Behind the pigeonholes of a desk, a panel must close the bays and keep papers on the writing board from sliding away to the rear. Heights are from the top of that board. The pigeonhole unit has a bottom board from 22 to 31 mm and a top board from 205 to 214 mm, with upright dividers between, and all their rear edges lie in one plane. It stands between two walls 1,006 mm apart. The writing board slides to and fro underneath, and can lift by 1 mm. Small drawers are pushed home against the panel by hand. Its front is seen through the open bays, among dark brown wood, at 35 to 65 % humidity. One goes in each of 24 desks a year.

A solid panel over 200 mm high would swell down towards the moving board, so this is a plain sheet of walnut-faced plywood, varnished. At 4 mm it is thick enough: a small drawer pushed home with 20 N bends it by well under 1 mm between the two boards that hold it.

It is 212 mm high. Set flush with the top of the unit, it ends 2 mm above the writing board. That leaves 1 mm when the board lifts. A stack of papers pushed back meets the panel, but an open gap of 2 mm would let its lowest sheets through, some 20 of 0.1 mm. So a strip of dark brown felt, 2 mm thick and 12 mm high, runs along the foot of the rear face over the panel's full width. It hangs 2 mm below the panel and just touches the board. Only its upper 6 mm are glued. The 6 mm below can bend back when the board lifts by 1 mm; glued right down to the panel's foot, the felt would have to squash to half its free height. It is glued on from the rear with the board in place under it, before the desk's own back is fitted. The width is 1,005.8 mm, for a close fit between the walls.

There are no grooves or holes. The sheet is cut square and glued to the rear edges of the top and bottom boards.

CAD program (FreeCAD, mm):

```python
"""Gallery back, drawn lying flat. Its height runs along y, and y = 0 is 108 mm above the writing board; the front face is at z = 0."""

import FreeCAD as App
import Part
from FreeCAD import Vector

OPEN_X = 503
DUST_T = 4
FIT = 0.2
BOARD_PLAY = 1  # how far the writing board can lift
GALLERY_T = 9
BAY_H = 52
PAPER_ROOM = 22  # papers on the board pass under the gallery, as far as its back
GALLERY_H = 3 * BAY_H + 4 * GALLERY_T
GALLERY_BACK_H = GALLERY_H + PAPER_ROOM - 2 * BOARD_PLAY  # a felt strip on the rear face closes the gap below
x = 2 * OPEN_X - FIT
y = GALLERY_BACK_H
thickness = DUST_T

result = Part.makeBox(x, y, thickness, Vector(-x / 2, -y / 2, 0))
Part.show(result)
```
